We need the piece that hangs a gear motor under the circuit board of a small robot car. Take the board's underside as z = 0, x across the car and y along it.

The board is 1.6 mm thick and has two 3.2 mm holes, 10 mm apart along y. The gearbox's flat inner side stands upright beside your piece. It has two 3.2 mm holes, one above the other, 17.5 apart, midway between the board's holes in y. The gearbox reaches 2.5 mm beyond each hole, up and down, and must not touch the board.

Take it that the wheel pushes up with 3.6 N, 47 mm outboard of the gearbox's inner side and 20.5 mm along y from its holes, and outward with 3.3 N at z = -36. Everything stays above z = -25 and within 14 mm of the gearbox. Indoor use; 20,000 a year.

The block has to turn a flat gearbox side into a square seat under the board. Flat aluminium bar, 15 x 5 mm, sawn to 23 mm, gives both faces with little machining; it is then drilled, tapped and anodised.

The upper cross hole lies 3 mm down, which leaves the gearbox 0.5 mm clear of the board. The lower one is at 20.5, and the block ends level with the gearbox at 23. Both are 3.2 mm, for through screws with nuts. The upper nut must be tightened with a flat toward the board, which leaves it 0.25 mm clear; a corner reaches up to 3.2 mm and would keep the block off its seat.

Two M3 threads enter from the top, 10 apart and 6 deep. A 6 mm screw through the board engages 4.4 mm.

The wheel tries to tip the block over its 5 mm thickness: 3.6 x 47 + 3.3 x 36 = 288 N mm, so the two screws must clamp with 288 / 2.5 = 115 N together. M3 screws do that easily. The threads leave 1 mm of metal on either side, so the bar shouldn't be thinner.

The model, in CadQuery:

```python
"""Motor block. The face under the chassis is z = 0; the motor's screws pass along x."""

import cadquery as cq

MOUNT_PITCH = 17.5
BLOCK_H, BLOCK_W, BLOCK_T = 23, 15, 5
BLOCK_TOP_HOLE = 3
BLOCK_HOLE = 3.2
BLOCK_TAP_PITCH, BLOCK_TAP_DEPTH, BLOCK_DRILL_DEPTH, M3_CORE = 10, 6, 8, 2.5

taps = [(0, -BLOCK_TAP_PITCH / 2), (0, BLOCK_TAP_PITCH / 2)]

screw_holes = (
    cq.Workplane("YZ")
    .pushPoints([(0, -BLOCK_TOP_HOLE), (0, -BLOCK_TOP_HOLE - MOUNT_PITCH)])
    .circle(BLOCK_HOLE / 2)
    .extrude(BLOCK_T, both=True)
)

block = (
    cq.Workplane("XY")
    .rect(BLOCK_T, BLOCK_W)
    .extrude(-BLOCK_H)
    .cut(screw_holes)
    .pushPoints(taps)
    .hole(3, BLOCK_TAP_DEPTH)  # M3
    .pushPoints(taps)
    .hole(M3_CORE, BLOCK_DRILL_DEPTH)
)

result = block
```
